A tailstock slides by hand on a floor rail 3,300 mm long, and this part is the running surface on either side; twelve are needed a year. It lies on a tube 120 mm wide, whose centre line and headstock end are the datum. Sliding shoes, 140 mm long, rest on the top and are guided, with 0.2 mm of play, by an outer edge 90 mm from the centre line; they reach 80 mm in from that edge. While sliding, each of the four shoes carries about 0.5 kN. To lock the tailstock, hooks 80 mm long reach 24 mm under the outer edge and pull up with 10 kN each. M16 stop screws stand 35 mm outside the centre line, at 98 and 3,260 mm. Resin may drip on it and is scraped off.

The shoes need a flat top, the hooks a free edge to grip. A flat bar wider than its tube offers both. I take S235, 200 × 20 mm, sawn to 3,300 mm and centred on the tube. Milled to 180 mm, it overhangs by 30 mm; a hook reaching in 24 mm keeps 6 mm from the tube.

The clamps decide the thickness. Ten kilonewtons, 18 mm from the tube, bend the edge. Over the hook's 80 mm length that gives 180,000/(80 × 19.5²/6) = 36 MPa, well below what S235 bears.

Welding to the tube warps the bar, so its top is ground afterwards and 19.5 mm remain. While sliding, the shoes press with only about 0.05 MPa, so the surface isn't hardened.

The outer edge guides the shoes, so it is milled straight after welding, to 90 mm from the centre line. Left as rolled and welded, it can stray by more than a millimetre over 3,300 mm, and they have 0.2 mm of play. A 180 mm bar would leave nothing to mill off; the 200 mm bar leaves 10 mm on each edge. I have the inner edge milled to 90 mm too, so that right and left ways stay alike.

Right and left ways need their stops on opposite sides. I tap M16 holes at both +35 and −35 mm, at 98 and 3,260 mm. Two holes stay empty, but one piece serves both sides.

The model, in build123d:

```python
"""Way. z runs from the headstock end along the tube's centre line; y is up, from the tube's top."""

from functools import cache
from build123d import *

BACK = (0, 1, 0)
CAP_HEAD = {3: (5.5, 2.5), 4: (7, 3), 5: (8.5, 4), 6: (10, 5), 8: (13, 6), 10: (16, 8), 12: (18, 10), 16: (24, 14)}  # head, key
GROUND_OFF = 0.5


def facing(x, y, z, way, x_dir=None):
    return Location(Plane((x, y, z), x_dir=x_dir, z_dir=way))


WAY_END = -2130
WAY_L = 3300
WAY_BAR = (180, 20)  # from a bar 200 wide; both edges are milled to this width after welding
WAY_STOP_X = 35
WAY_T = WAY_BAR[1] - GROUND_OFF
TAIL_Y = -2760
SHOES = (-260, 450)
SHOE_L = 140
WAY_STOPS = [WAY_END - TAIL_Y - SHOES[1] - SHOE_L / 2 - CAP_HEAD[16][0] / 2, WAY_L - 40]


@cache
def make_way():
    with BuildPart() as way:
        Box(WAY_BAR[0], WAY_T, WAY_L, align=(Align.CENTER, Align.MIN, Align.MIN))
        with Locations(*[facing(u, WAY_T, z, BACK) for z in WAY_STOPS for u in (-WAY_STOP_X, WAY_STOP_X)]):
            Hole(8)
    return way.part


result = make_way()
```
